- Stands between a robot's tool flange and the bracket of a 500 A welding torch, and must keep welding voltage (about 100 V) out of the robot.
- Datum: flange face and axis.
- Flange, ISO 9409-1-40-4-M6: 50 mm across, four M6 threads, 8 deep, on a 40 mm circle at 45 degrees, 25 mm recess 4 deep, 6 mm pin hole 20 mm off axis at 0 degrees.
- Flange screws: M6 × 16 with captive 12 mm washers.
- Bracket: flat face, three M6 screws on a 38 mm circle at 90, 180 and 270 degrees, reaching 11.5 mm in. Two 6 mm pins, 9 mm either side of the axis at 0 and 180 degrees, reach 6 mm in.
- Load: 6 kg, centred 150 mm below the flange and 150 mm aside, moved briskly.
- Heat, spatter and metal dust. 300 a year.

No screw may run from bracket to flange, so the part has two separate sets, and its thickness follows from keeping them apart. Phenolic laminate insulates, stands heat and holds threads. It is turned from 25 mm plate, whose layers lie square to the screws. In rod they run along the axis, and a screw between them can split the laminate.

The disc is 56 mm across and 19 thick. The flange screws sit in 12.5 mm counterbores, 12 deep, over a 7 mm web. With head and washer 7.6 mm high, 4.4 mm of air remains to the bracket. The washers spread the clamp load over 79 mm², against 44 under a bare head.

The bracket's three screws go into threads in the laminate between the counterbores, with over 5 mm of laminate to each. The fourth place, at 0 degrees, is left free for the flange's pin. The bracket screws' tips end 7.5 mm short of the flange.

A 24.96 mm pilot centres the disc in the flange's recess. The rim stands 3 mm beyond the flange, which lengthens the path for dust.

The part in build123d (millimetres):

```python
"""Tool spacer. Its axis is z; the flange's face lies at z = -87, and the bracket's at z = -106."""

import math
from collections import namedtuple
from functools import cache
from build123d import *

SHOULDER_X, SHOULDER_Z = -165, 450
ARM_LENGTH, ELBOW_OFFSET, FOREARM_LENGTH, FLANGE_Z = 600, 139, 650, -87
ARM_LEAN, FOREARM_DIP, FOREARM_ROLL, WRIST_BEND = 14.5, 22, 13, 55
FLOOR = Location()
ARM = Pos(SHOULDER_X, 0, SHOULDER_Z) * Rot(0, -ARM_LEAN, 0)
ELBOW = ARM * Pos(0, 0, ARM_LENGTH) * Rot(0, ARM_LEAN - FOREARM_DIP, 0)
FORK = ELBOW * Pos(-FOREARM_LENGTH, 0, ELBOW_OFFSET) * Rot(FOREARM_ROLL, 0, 0)
WRIST = FORK * Rot(0, 90 - WRIST_BEND, 0)
SLIP = 0.04
PITCH = {2.5: 0.45, 3: 0.5, 4: 0.7, 5: 0.8, 6: 1, 8: 1.25, 10: 1.5, 12: 1, 16: 1.5, 20: 1.5, 30: 1.5}  # fine from M12 on, for sockets
CLEARANCE = {2.5: 2.9, 3: 3.4, 4: 4.5, 5: 5.5, 6: 6.6, 8: 9, 10: 11}
COUNTERBORE = {3: 6, 4: 8, 5: 10, 6: 11, 8: 15, 10: 18}
AXES = {"X": Vector(1, 0, 0), "Y": Vector(0, 1, 0), "Z": Vector(0, 0, 1)}
PLANES = {"X": Plane.YZ, "Y": Plane.XZ, "Z": Plane.XY}
CUT = Mode.SUBTRACT
Round = namedtuple("Round", "d u v", defaults=(0, 0))
Bore = namedtuple("Bore", "at way d depth thread through counterbore sink ream", defaults=(0, False, None, 0, False))
Screws = namedtuple("Screws", "name frame standard m length grip side head spots")  # head: height of the face under the heads


def way(side):
    return AXES[side[1]] * (1 if side[0] == "+" else -1)


def spot(axis, u, v, height):
    return Vector(*{"X": (height, u, v), "Y": (u, height, v), "Z": (u, v, height)}[axis])


def polar(radius, angle, u=0, v=0):
    return u + radius * math.cos(math.radians(angle)), v + radius * math.sin(math.radians(angle))


def circle_of(count, d, first=0, u=0, v=0):
    return [polar(d / 2, first + 360 * k / count, u, v) for k in range(count)]


def sketch(shape):
    """A face, a Round, or an outline of corners (u, v, radius)."""
    if isinstance(shape, Face):
        return shape
    with BuildSketch(mode=Mode.PRIVATE) as face:
        if isinstance(shape, Round):
            with Locations((shape.u, shape.v)):
                Circle(shape.d / 2)
        else:
            turn = sum(a[0] * b[1] - a[1] * b[0] for a, b in zip(shape, shape[1:] + shape[:1]))
            Polygon(*[c[:2] for c in (shape if turn > 0 else shape[::-1])], align=None)
            for u, v, radius in (c for c in shape if len(c) > 2 and c[2]):
                fillet(face.vertices().sort_by_distance((u, v, 0))[0], radius)
    return face.sketch.face()


def laid(axis, shape, height):
    return sketch(shape).moved(Pos(AXES[axis] * height) * Location(PLANES[axis]))


def turned(profile, place=FLOOR, mode=Mode.ADD):
    """A profile of (radius, z) revolved about the place's z."""
    revolve(laid("Y", profile, 0).moved(place), Axis(Plane(place).origin, Plane(place).z_dir), mode=mode)


def tap_drill(m):
    return round(m - PITCH[m] + 0.001, 1)


def drilled(bores):
    """Clearance, reamed and tapped holes; threads stand at their major diameter."""
    tools = []
    for b in bores:
        r, core = b.d / 2, (tap_drill(b.d) if b.thread else b.d) / 2
        mouth = [(0, -b.counterbore[1]), (b.counterbore[0] / 2, -b.counterbore[1]), (b.counterbore[0] / 2, 0), (r, 0)] if b.counterbore else [(0, 0), (b.sink / 2, 0), (r, b.sink / 2 - r)] if b.sink else [(0, 0), (r, 0)]
        end = [(r, b.depth), (0, b.depth)] if b.through else [*([(r, b.thread), (core, b.thread)] if b.thread else []), (core, b.depth), (0, b.depth + 0.6 * core)]
        tools.append(Solid.revolve(laid("Y", mouth + end, 0), 360, Axis.Z).moved(Location(Plane(b.at, z_dir=b.way))))
    add(tools, mode=CUT)


def holes(side, spots, height, d, depth, **kind):
    return [Bore(spot(side[1], u, v, height), -way(side), d, depth, **kind) for u, v in spots]


def under_head(s, depth):
    return s.head - depth * (1 if s.side[0] == "+" else -1)


def clearance(s, deep=0, start=0, depth=None):
    """The holes through which a set of screws passes."""
    head = {"counterbore": (COUNTERBORE[s.m], deep)} if deep else {"sink": round(2.24 * s.m + 0.1, 1)} if s.standard == "ISO10642" and not start else {}
    return holes(s.side, s.spots, under_head(s, start), CLEARANCE[s.m], depth or s.grip - start, through=True, **head)


def tapped(s, through=0):
    """The holes into which a set of screws goes."""
    thread = through or math.ceil(s.length - s.grip + 1.5 * PITCH[s.m])
    return holes(s.side, s.spots, under_head(s, s.grip), s.m, through or thread + math.ceil(2 * PITCH[s.m] + 0.5), thread=thread, through=bool(through))


CAP = "ISO4762"
DOWEL_LENGTH = 12


def dowel_holes(side, spots, face, d):
    return holes(side, spots, face, d, DOWEL_LENGTH / 2 + 1, ream=True)


FLANGE_BOLTS = 40
FLANGE_RECESS = 25
FLANGE_DOWEL = 6
SPACER_D = 56
SPACER_END = -106
BRACKET_BOLTS = 38  # circle of the bracket's screws
TOOL_SCREW, TOOL_WASHER, SPACER_WEB = (6, 16), (12, 1.6), 7  # captive washers spread the heads' load on the laminate
TOOL_SCREWS = Screws("Tool screw", WRIST, CAP, TOOL_SCREW[0], TOOL_SCREW[1] - TOOL_WASHER[1], SPACER_WEB, "-Z", FLANGE_Z - SPACER_WEB, circle_of(4, FLANGE_BOLTS, 45))
BRACKET_SCREWS = Screws("Bracket screw", WRIST, CAP, 6, 20, 8.5, "-Z", SPACER_END - 8.5, circle_of(4, BRACKET_BOLTS)[1:])
DOWEL_AT, BRACKET_DOWELS = polar(FLANGE_BOLTS / 2, 0), circle_of(2, 18)
SPACER_PROFILE = [(0, SPACER_END), (SPACER_D / 2 - 0.5, SPACER_END), (SPACER_D / 2, SPACER_END + 0.5), (SPACER_D / 2, FLANGE_Z - 1), (SPACER_D / 2 - 1, FLANGE_Z), ((FLANGE_RECESS - SLIP) / 2, FLANGE_Z),
                  ((FLANGE_RECESS - SLIP) / 2, FLANGE_Z + 2.5), (FLANGE_RECESS / 2 - 0.5, FLANGE_Z + 3), (0, FLANGE_Z + 3)]
SPACER_HOLES = [*(b._replace(counterbore=(TOOL_WASHER[0] + 0.5, TOOL_SCREWS.head - SPACER_END)) for b in clearance(TOOL_SCREWS)), *tapped(BRACKET_SCREWS),
                *dowel_holes("-Z", BRACKET_DOWELS, SPACER_END, FLANGE_DOWEL), *dowel_holes("+Z", [DOWEL_AT], FLANGE_Z, FLANGE_DOWEL)]


@cache
def make_tool_spacer():
    with BuildPart() as spacer:
        turned(SPACER_PROFILE)
        drilled(SPACER_HOLES)
    return spacer.part


result = make_tool_spacer()
```
